- Guides a roller under a lifting plate, so that the plate stays level as its scissor opens.
- Datum: the roller's axis, 16 mm under the plate; y forward from the plate's middle.
- The roller has a hard steel ring, 22 mm across and 11 wide. Its centre moves from y 90 to 191.
- The arm's boss ends 1.2 mm beside the roller's outer face.
- The plate has holes for M5 screws at y 63 and 215, 6 mm inward of the roller's outer face.
- With the lift folded, a cross member about 32 x 11 mm comes up beneath: centre at y 60, 24 mm below the axis, tilted up to the front by 10.5 degrees.
- Load: up to 392 N between roller and plate. A tote set down on the plate's rear end can reverse it.
- 3,000 a year, two for each robot.

The roller mostly pushes up toward the plate, but the load can reverse, so the track has a closed slot. It is 22.2 mm wide and passes the roller's travel by 1.5 mm at the rear and 3.5 at the front.

A hard ring would dent aluminium, so the track is S355. It is milled from flat bar, 12 mm thick for the 11 mm roller. Slot and seating edge are cut in one set-up, because any error between them would tilt the plate.

Above the slot 4.9 mm of steel remain, and the plate backs them. Below it 3.9 mm are enough for the rare reversed load. The M5 threads go in from the seating edge, beyond both ends of the slot.

With a straight lower edge, the folded cross member would come within about 1 mm. The rear 30 mm therefore slope up by 12 mm.

The part in build123d (millimetres):

```python
"""Top track, drawn flat: x runs forward from the plate's middle (the brief's y), y up from the roller's axis, and z through the thickness."""

import math
from collections import namedtuple
from build123d import *

ARM, PIVOT_Y, PIVOT_Z = 410, -212, 122
LOWEST = 295
HIGHEST = 700
PIN_DROP, PLATE_T, MAT_T = 16, 6, 1
DRIVE_AT = 140  # the lift's drive rod, along its arm; it doesn't affect the track
ROLLER_D = 22
SLOT_W = 22.2
OVERRUN = (1.5, 3.5)
TRACK_Y, TRACK_T, TRACK_LOW, TRACK_SCREWS = (50, 226), 12, 15, (63, 215)
TRACK_HEEL = (30, 12)  # length and height of the slope that lets the scissor's cross member fold up to the track
CRANK_Y, CRANK_Z, THROW, LINK_L = 88, 148, 56, 203
Pose = namedtuple("Pose", "angle span rise rod crank pin link")


def pose(height):
    """The scissor's angle, span and rise for a height of the plate, and where its drive rod, crank and link then stand."""
    rise = (height - MAT_T - PLATE_T - PIN_DROP - PIVOT_Z) / 2
    angle = math.asin(rise / ARM)
    rod = (PIVOT_Y + DRIVE_AT * math.cos(angle), PIVOT_Z + (ARM - DRIVE_AT) * math.sin(angle))
    reach = math.dist(rod, (CRANK_Y, CRANK_Z))
    crank = math.atan2(rod[1] - CRANK_Z, rod[0] - CRANK_Y) + math.acos((reach ** 2 + THROW ** 2 - LINK_L ** 2) / (2 * reach * THROW))
    pin = (CRANK_Y + THROW * math.cos(crank), CRANK_Z + THROW * math.sin(crank))
    return Pose(math.degrees(angle), ARM * math.cos(angle), rise, rod, math.degrees(crank), pin, math.degrees(math.atan2(pin[1] - rod[1], pin[0] - rod[0])))


LOW = pose(LOWEST)
HIGH = pose(HIGHEST)
SLOT_Y = (PIVOT_Y + HIGH.span - OVERRUN[0], PIVOT_Y + LOW.span + OVERRUN[1])
PITCH = {3: 0.5, 4: 0.7, 5: 0.8, 6: 1, 8: 1.25}
UP = (0, 0, 1)
Drilled = namedtuple("Drilled", "at along d depth tap thread sink ream counter", defaults=(0, 0, 0, False, None))


def tapped(at, along, size, thread):
    """A tapped hole: the drill goes two pitches deeper than the thread."""
    return Drilled(at, along, round(size - PITCH[size], 2), thread + 2 * PITCH[size], size, thread)


def drill(holes):
    """Cuts these holes in the part that is being built."""
    tools = []
    for h in holes:
        place = Plane(h.at, z_dir=h.along)
        tools.append(Solid.make_cylinder(h.d / 2, h.depth + 0.5, place.offset(-0.5)))
        if h.tap:
            tools.append(Solid.make_cylinder(h.tap / 2, h.thread + 0.5, place.offset(-0.5)))
        if h.sink:
            tools.append(Solid.make_cone(h.sink / 2, h.d / 4, h.sink / 2 - h.d / 4, place))
        if h.counter:
            tools.append(Solid.make_cylinder(h.counter[0] / 2, h.counter[1] + 0.5, place.offset(-0.5)))
    add(tools, mode=Mode.SUBTRACT)


def rounded_polygon(points):
    """A face through corners (u, v) or (u, v, radius)."""
    with BuildSketch() as shape:
        with BuildLine():
            Polyline([p[:2] for p in points], close=True)
        make_face()
        for p in points:
            if len(p) > 2 and p[2]:
                fillet(shape.vertices().sort_by_distance((p[0], p[1], 0))[0], p[2])
    face = shape.sketch.face()
    return face if face.normal_at().Z > 0 else -face


def roller_slot(z, less=0):
    with BuildSketch() as shape:
        with Locations((sum(SLOT_Y) / 2, z)):
            SlotCenterToCenter(SLOT_Y[1] - SLOT_Y[0] - (SLOT_W - ROLLER_D), SLOT_W - 2 * less)
    return shape.sketch.face()


TRACK_TAPS = [tapped((y, PIN_DROP, TRACK_T / 2), (0, -1, 0), 5, 12) for y in TRACK_SCREWS]


def track_plan():
    (rear, front), (run, rise) = TRACK_Y, TRACK_HEEL
    plan = rounded_polygon([(rear, rise - TRACK_LOW, 3), (rear + run, -TRACK_LOW, 15), (front, -TRACK_LOW, 5), (front, PIN_DROP), (rear, PIN_DROP)])
    return (plan - roller_slot(0)).face()


with BuildPart() as part:
    extrude(track_plan(), TRACK_T, UP)
    drill(TRACK_TAPS)

result = part.part
```
